The bottom member of a welded, glazed machine door.

- It joins two upright steel tubes, 50.8 mm wide and 25.4 mm deep, that stand 918.4 mm apart. Front and rear faces must be flush with theirs.
- A glass pane is bonded to the front. Its lower edge must overlap this member by at least 20 mm.
- Below the glass sits a bridge handle, 18 mm wide, with M6 threads 180 mm apart. It is centred on the door and fixed from behind.
- A safety switch's actuator sits on the rear face on two M4 screws, 35.4 mm above this member's underside and, seen from the front, 124 and 196 mm left of centre. The lock engages it 110 mm left of centre.
- The lock holds 1,000 N against someone pulling at the handle.
- The door is lifted by hand, so weight counts.
- Indoors, painted. 60 a year.

To lie flush at front and rear it must be 25.4 mm deep, so I use the uprights' own section, 50.8 x 25.4 mm box tube with a 1.9 mm wall, sawn square to 918.4 mm and welded between them.

The height of 50.8 mm is shared out. The glass takes the upper half, a 25.4 mm overlap. The handle's holes lie 12 mm below the middle, so its 18 mm clears the glass by 3 mm.

The handle's screws bear inside the tube, on the front wall. The rear wall has 11 mm holes opposite them to let heads and key through. For the actuator, the rear wall has two 6 mm holes for M4 rivet nuts, 10 mm above the middle, as 1.9 mm is too thin to tap.

Pulled against the lock, the tube sees at most 1,000 x 110 = 110 N m. With the handle's holes in both walls its section modulus is about 1,900 mm³, so the stress is 58 MPa, well within mild steel. The holes are drilled through a template after welding.

The model, in CadQuery:

```python
"""Lower door rail."""

import cadquery as cq

CLEAR = {3: 3.4, 4: 4.5, 5: 5.5, 6: 6.6, 8: 9}
COUNTERBORE = {3: 6.5, 4: 8, 5: 9.5, 6: 11}
RIVET_HOLE = {4: 6, 6: 9}
THICK = 1.9
DOOR_HALF = 510
DOOR_TUBE = (50.8, 25.4)
HANDLE = 180
SWITCH_X = -160
SWITCH_HOLES = 36


def both(v):
    return (-v, v)


def shifted(values, by):
    return [v + by for v in values]


def pegs(y, xs, z, d):
    """Pegs one wall long, from the given y towards the front."""
    return (
        cq.Workplane("XZ", origin=(0, y, 0))
        .pushPoints([(x, z) for x in xs])
        .circle(d / 2)
        .extrude(THICK)
    )


def box_tube(w, h, wall, length):
    """Box section about the origin, along X."""
    inner = (
        cq.Workplane("XY")
        .box(length, w - 2 * wall, h - 2 * wall)
        .edges("|X")
        .fillet(0.5 * wall)
    )
    return cq.Workplane("XY").box(length, w, h).edges("|X").fillet(1.5 * wall).cut(inner)


SWITCH_SCREWS = shifted(both(SWITCH_HOLES), SWITCH_X)
DOOR_RAIL_L = 2 * (DOOR_HALF - DOOR_TUBE[0])
MAGNET_UP, HANDLE_DOWN = 10, 12  # from the middle of the lower rail


def make_lower_door_rail():
    back = DOOR_TUBE[1] / 2
    return (
        box_tube(*DOOR_TUBE[::-1], THICK, DOOR_RAIL_L)
        .cut(pegs(back, SWITCH_SCREWS, MAGNET_UP, RIVET_HOLE[4]))
        .cut(pegs(THICK - back, both(HANDLE / 2), -HANDLE_DOWN, CLEAR[6]))
        .cut(pegs(back, both(HANDLE / 2), -HANDLE_DOWN, COUNTERBORE[6]))
    )


result = make_lower_door_rail()
```
